- Job: close the undriven end of a ball screw slide, hold the screw's idle bearing and stop the carriage.
- Datum: inner face x = 0, outward negative; centre y = 0; slide's underside z = 0.
- Bearing 10 x 22 x 6 at z 43.5, projecting 0.3 mm inward. It is fixed on the screw and must slide as the screw grows, about 0.1 mm. The circlip outside it reaches x = -6.7, and its lugs swing 8.2 mm from the axis. The screw's end reaches x = -8 and is held by a key from outside.
- Body: 43 wide, with M4 threads at (y, z) = (±18, 11.2) and (0, 5), and 4 mm dowels at (±18, 4) standing out 5 mm.
- Optional cover, inside half-width: 21.5 from z 40.5 to 53, 18.5 at the neck, 19.5 from z 58 to its roof at 61.
- Payloads pass over at z 63.5.
- The carriage can stall against the inner face with 1.02 kN at screw height.
- Quantity: 1,000 a year.

I check the stall first. The push acts 32.3 mm above the upper screws. Counting only the 33 mm of full thickness beside the counterbores, an 8 mm plate has 33 × 8² / 6 = 352 mm³, so 1,018 × 32.3 / 352 gives 93 MPa. 6061-T6 takes that with ample margin.

I mill it from bar, with bearing seat, dowel holes, cover seat and outline in one clamping, since the dowels alone put the bearing on the axis. The seat is 22.02 mm, a sliding fit, and 6.1 mm deep, which leaves the bearing 0.4 mm to move outward. A 19.5 mm opening behind it clears the circlip and lets a key reach the screw.

A rebate 5.5 mm deep leaves the cover's inside shape standing, and the outer 2.5 mm of plate hides the cover's end. The top is at 62.5 mm, 1 mm below a passing payload. Screw heads are sunk 4.4 mm.

The model, in CadQuery:

```python
"""Idle plate."""

from math import dist
import cadquery as cq

axis_z = 43.5
lead_in, edge_break = 0.5, 0.3
slip = 0.02  # play of a located fit
M2_5 = 2.5
M3 = 3
M4 = 4
metric = {M2_5: (0.45, 2.9), M3: (0.5, 3.4), M4: (0.7, 4.5)}
heads = {M2_5: (4.5, 2, 5), M3: (5.5, 2.5, 6), M4: (7, 3, 7.5)}
end_screws = [(-18, 11.2), (0, 5), (18, 11.2)]  # M4, into the body's end
idle_dowels = [(-18, 4), (18, 4)]  # in the body's end; they put the bearing on the axis
dowel_d = 4
dowel_hole_d = dowel_d + slip
crown_z, crown_y, neck_y, shoulder_z, shoulder_y, cove_r = 61, 19.5, 18.5, 53, 21.5, 2.2
bearing_d = 22
bearing_w = 6
abutment_d = 19.5  # the shoulder touches the outer ring only
idle_seat_d = bearing_d + 0.02
idle_x, idle_float = 0.3, 0.4  # the screw's idle shoulder, and room for the screw to grow
idle_seat_depth = bearing_w - idle_x + idle_float
plate_t, plate_chamfer, end_sink = 8, 0.8, 4.4
plate_lift = 0.1  # the plate stays above the slide's underside
idle_w, idle_h, idle_r, idle_foot_r = 48, 62.5, 3, 1.5
rebate_t, rebate_z = 5.5, 40.5


def rounded(corners):
    """A face through corners (u, v) or (u, v, radius)."""
    points = [c[:2] for c in corners]
    face = cq.Sketch().polygon([*points, points[0]])
    for r in sorted({c[2] for c in corners if len(c) == 3}):
        spots = [c[:2] for c in corners if c[2:] == (r,)]
        face = (
            face.reset()
            .vertices()
            .filter(lambda v: any(dist(v.toTuple()[:2], spot) < 1e-6 for spot in spots))
            .fillet(r)
        )
    return face.reset()


def both_sides(half):
    """The corners of a symmetric outline, from those of its right half, bottom to top."""
    return [*half, *[(-u, *rest) for u, *rest in reversed(half)]]


def cover_seat():
    """Right half of the beaded outline that the cover slides onto, from the shoulder up."""
    return [
        (shoulder_y, shoulder_z, 0.7),
        (neck_y, shoulder_z, cove_r),
        (neck_y, crown_z - 4.5, cove_r),
        (crown_y, crown_z - 3, 1),
        (crown_y, crown_z, 2),
    ]


def plate_outline(w, h, r, foot_r):
    return rounded(both_sides([(w / 2, plate_lift, foot_r), (w / 2, h, r)]))


def idle_seat_outline():
    """What the rebate leaves of the idle plate's inner face, run on past the plate's sides."""
    return rounded(both_sides([
        (idle_w / 2 + 3, 0),
        (idle_w / 2 + 3, rebate_z),
        (shoulder_y, rebate_z, cove_r),
        *cover_seat(),
    ]))


seat, depth = idle_seat_d, idle_seat_depth
outline = plate_outline(idle_w, idle_h, idle_r, idle_foot_r)

rebate = (
    cq.Workplane("YZ")
    .placeSketch(outline)
    .extrude(-rebate_t)
    .cut(cq.Workplane("YZ").placeSketch(idle_seat_outline()).extrude(-rebate_t))
)

# the seat in which the bearing floats
bearing_seat = (
    cq.Workplane("XY", origin=(0, 0, axis_z))
    .polyline([
        (0, 0),
        (0, seat / 2 + lead_in),
        (-lead_in, seat / 2),
        (-depth, seat / 2),
        (-depth, abutment_d / 2),
        (-plate_t, abutment_d / 2),
        (-plate_t, 0),
    ])
    .close()
    .revolve(360, (0, 0, 0), (1, 0, 0))
)

plate = (
    cq.Workplane("YZ")
    .placeSketch(outline)
    .extrude(-plate_t)
    .faces("<X")
    .edges()
    .chamfer(plate_chamfer)
    .cut(rebate)
    .cut(bearing_seat)
)

# counterbored screw holes from the outer face, whose axes are z and y
plate = (
    plate.copyWorkplane(cq.Workplane("ZY", origin=(-plate_t, 0, 0)))
    .pushPoints([(z, y) for y, z in end_screws])
    .cboreHole(metric[M4][1], heads[M4][2], end_sink)
)

# dowel holes from the inner face
plate = (
    plate.copyWorkplane(cq.Workplane("YZ"))
    .pushPoints(idle_dowels)
    .cskHole(dowel_hole_d, dowel_hole_d + 2 * edge_break, 90)
)

result = plate
```
